- Right upper quarter of the cowl that keeps rain off the electronics of a pavement robot. The cowl comes off to the rear as one; its lower half is held to the frame.
- Datum: robot's middle, ground, front axle.
- Front roof: meets it 180 mm behind the axle. There the outside is 1,026 high and 238 out, with a 60 mm corner radius.
- Under that seam the front roof has a gutter that reaches 12 mm further back. Its lip is 1,008 high and 225 out. The cowl must pass over it.
- Lower half of the cowl: meets it at 750 high, where the back is 427 behind the axle.
- Mirror-image left quarter: meets it at the robot's middle.
- Load: hands that lift the cowl.
- Rain and sun.
- One a year.

Rain should run off to the rear, so the roof has no flat. It falls from the front seam in a curve of 300 mm radius, which runs smoothly into the back's 750 mm radius. The side edge is rounded at 60 mm to meet the front roof.

That double curve would need a mould, which one piece a year can't repay. Printed in PA12 powder it needs none, and a 3 mm wall is enough for a cover that only hands load.

Flanges along the three seams reach 12 mm in from the outside. They stiffen the open edges and give the bonding faces to the other quarters of the cowl. The front flange hangs over the gutter, so water that gets through the seam drips into it. Its lower edge stays 4 mm above the gutter's lip, and its side 1 mm outside, so the cowl can be drawn back over it. The lower half carries the screws, so there are no bosses here.

The part in CadQuery (millimetres):

```python
"""Right rear roof."""

import math
import cadquery as cq

WALL, FLANGE = 3, 12
ROOF = 1040
SIDE = 238
BACK = 483
EDGE_R, CROWN_R, BACK_R, BACK_Z = 60, 300, 750, 465
SEAM_Y = 180
SEAM_Z = 750


def hull(t):
    """The upper body: upright sides, and a roof that curves down into the back."""
    centre, rise = BACK - BACK_R, ROOF - CROWN_R - BACK_Z
    crest = centre + math.sqrt((BACK_R - CROWN_R) ** 2 - rise**2)
    turn = math.atan2(rise, crest - centre)

    def on_back(angle):
        return centre + (BACK_R - t) * math.cos(angle), BACK_Z + (BACK_R - t) * math.sin(angle)

    def on_crown(angle):
        return crest + (CROWN_R - t) * math.cos(angle), ROOF - CROWN_R + (CROWN_R - t) * math.sin(angle)

    return (
        cq.Workplane("YZ")
        .moveTo(BACK - t, BACK_Z)
        .threePointArc(on_back(turn / 2), on_back(turn))
        .threePointArc(on_crown((turn + math.pi / 2) / 2), (crest, ROOF - t))
        .lineTo(t, ROOF - t)
        .lineTo(t, 0)
        .lineTo(BACK - t, 0)
        .close()
        .extrude(SIDE - t, both=True)
        .faces("<X")
        .edges()
        .filter(lambda e: e.Center().z > 1 and e.Center().y > t + 1)
        .fillet(EDGE_R - t)
    )


def grown(t):
    """The segment's box, grown by t on every side."""
    x0, x1, y0, y1, z0, z1 = -400, 0, SEAM_Y, 600, SEAM_Z, ROOF + 9
    return (
        cq.Workplane("XY")
        .box(x1 - x0 + 2 * t, y1 - y0 + 2 * t, z1 - z0 + 2 * t, centered=False)
        .translate((x0 - t, y0 - t, z0 - t))
    )


# A wall with a flange along every edge
room = hull(WALL).intersect(grown(-WALL))
core = hull(FLANGE).intersect(grown(2))

result = hull(0).intersect(grown(0)).cut(room).cut(core)
```
